This elbow joins the roll motor of a camera gimbal to the tilt motor that it carries. The datum is the centre of the roll rotor's front face. That rotor has three M2 threads on an 8 mm radius and a 7 mm bore, from which thin leads must run on to the tilt motor. The tilt motor's back, 33 mm across with three M2 threads on a 13.5 mm radius, is centred 44.5 mm to the side and 38 mm forward, and faces squarely away from the roll axis. Roll must stay under one turn: the fixed housing offers a tab 4 mm wide at 15.3 to 16.5 mm radius that ends 0.5 mm behind the rotor's face, while the rest of its rim ends 2.5 mm behind. A knock of 20 N may act along the roll axis, 20 mm beyond it on the side away from the tilt motor. 3,000 are wanted each year.

Two faces at right angles must stay true to each other, or the camera's axes no longer cross. That asks for one stiff piece. Milling it from a block would waste most of the metal, so at 3,000 a year I die-cast it in A380 and drill the holes in a jig.

The dies open at 45° to both faces, so neither face needs a slide.

The strip is 4 mm thick and about 17 mm wide, with discs of 28 and 33 mm at the motors and a 21 mm radius round the corner. A channel 2.2 mm deep on the inner side, about 4 mm wide at the motors and 3.4 mm at the corner, hides the leads. The knock acts 67 mm from the outer limb: 20 × 67 / 38 mm³ = 35 MPa, under a quarter of the yield strength.

A cast lug 2 mm high passes the housing's rim by 0.5 mm and catches the tab by 1.5 mm. Flanks parallel to the dies' opening would have no draft and would drag on the die, so each leans in by 0.1 mm from foot to crest: 2° over the 2.8 mm that the lug measures along the opening. Countersunk screws sit flush in both discs.

The part in FreeCAD (millimetres):

```python
"""Roll arm. The origin is the centre of the roll rotor's front face; +y points to the tilt motor's side, -z forward."""

import math
import FreeCAD as App
import Part
from FreeCAD import Vector

DRAFT = 1
CAN_D = 33
CAN_SCREW_R = 13.5
ROTOR_SCREW_R = 8
STOP_LUG = (3, 2, 14.2)
SERVO_BORE = 7
DISC, DISC_D, STRIP_HALF, CHANNEL = 4, 28, 8, (4.2, 2.2)
BUSH = (SERVO_BORE + 1, SERVO_BORE, DISC - CHANNEL[1])  # lines each hole that the leads pass: outside, bore, length
ROLL_PATH = [(0, 0, 0), (48.5, 0, 21), (48.5, -38, 0)]


def slope(degrees):
    return math.tan(math.radians(degrees))


def polar(r, degrees, x=0, y=0):
    return x + r * math.cos(math.radians(degrees)), y + r * math.sin(math.radians(degrees))


def three(r, start):
    return [polar(r, start + 120 * k) for k in range(3)]


def oblong(x0, x1, y0, y1, z):
    return Part.makePolygon([Vector(x0, y0, z), Vector(x1, y0, z), Vector(x1, y1, z), Vector(x0, y1, z), Vector(x0, y0, z)])


def countersunk(x, y, z):
    """Seat for an ISO 10642 M2 screw whose head lies at z and whose shank points to +z."""
    head = Part.makeCylinder(2.3, 1, Vector(x, y, z - 1))
    cone = Part.makeCone(2.3, 1.1, 1.2, Vector(x, y, z))
    shank = Part.makeCylinder(1.1, 3.3, Vector(x, y, z + 1.2))
    return head.multiFuse([cone, shank])


SLANT = App.Placement(Vector(0, 0, 0), App.Rotation(Vector(1, 0, 0), -45))  # the dies open square to this


def inside_elbow(path, depth, past=0):
    """All that lies inside an elbow, from that depth under its outer face."""
    end_y, end_z, _ = path[-1]
    bend = path[1][2]
    mid_y, mid_z = polar(bend - depth, 45, end_y - bend, -bend)
    low_start = Vector(-40, -past, end_z - past)
    low_end = Vector(-40, end_y - depth, end_z - past)
    arc_start = Vector(-40, end_y - depth, -bend)
    arc_end = Vector(-40, end_y - bend, -depth)
    top_start = Vector(-40, -past, -depth)
    wire = Part.Wire([
        Part.LineSegment(low_start, low_end).toShape(),
        Part.LineSegment(low_end, arc_start).toShape(),
        Part.Arc(arc_start, Vector(-40, mid_y, mid_z), arc_end).toShape(),
        Part.LineSegment(arc_end, top_start).toShape(),
        Part.LineSegment(top_start, low_start).toShape(),
    ])
    return Part.Face(wire).extrude(Vector(80, 0, 0))


def tapered(x0, x1, draft=1.5, ends=(-100, 100)):
    wires = []
    for z in (-45, 50):
        inset = z * slope(draft)
        wires.append(oblong(x0 + inset, x1 - inset, ends[0] + inset, ends[1] - inset, z))
    return Part.makeLoft(wires, True, True).transformed(SLANT.toMatrix())


def cable_channel(path, depth):
    ends = (0, (path[-1][0] - path[-1][1]) / math.sqrt(2))
    return inside_elbow(path, depth, 8).common(tapered(-CHANNEL[0] / 2, CHANNEL[0] / 2, DRAFT, ends))


def can_seat(path):
    """Where the next can stands on an arm: its z points along the motor, its y back along the arm."""
    return App.Placement(Vector(0, path[-1][0] - DISC, path[-1][1]), App.Rotation(Vector(1, 0, 0), 90))


def stop_lug(x, y, length):
    """It stands on an elbow's outer face from that y, leans the way in which the die opens, and narrows toward its crest for draft."""
    width, height, _ = STOP_LUG
    wires = [
        oblong(x - width / 2 + 0.05 * z, x + width / 2 - 0.05 * z, y + 1.06 * z, y + length + 0.94 * z, z)
        for z in (-0.5, height)
    ]
    return Part.makeLoft(wires, True, True)


def arm_casting(path):
    strip = inside_elbow(path, 0).cut(inside_elbow(path, DISC, 1)).common(tapered(-STRIP_HALF - 1, STRIP_HALF + 1))
    rotor_disc = Part.makeCylinder(DISC_D / 2, DISC, Vector(0, 0, -DISC))
    can_disc = Part.makeCylinder(CAN_D / 2, DISC, Vector(0, 0, -DISC)).transformed(can_seat(path).toMatrix())
    arm = strip.multiFuse([rotor_disc, can_disc, stop_lug(0, STOP_LUG[2], 3)]).removeSplitter()
    return arm.cut(cable_channel(path, DISC - CHANNEL[1]))


def rotor_holes():
    bore = Part.makeCylinder(BUSH[0] / 2, DISC + 2, Vector(0, 0, -DISC - 1))
    return [countersunk(x, y, -DISC) for x, y in three(ROTOR_SCREW_R, 270)] + [bore]


path = ROLL_PATH

arm = arm_casting(path)
for hole in rotor_holes():
    arm = arm.cut(hole)
for x, y in three(CAN_SCREW_R, 270):
    arm = arm.cut(countersunk(x, y, -DISC).transformed(can_seat(path).toMatrix()))

result = arm
Part.show(result)
```
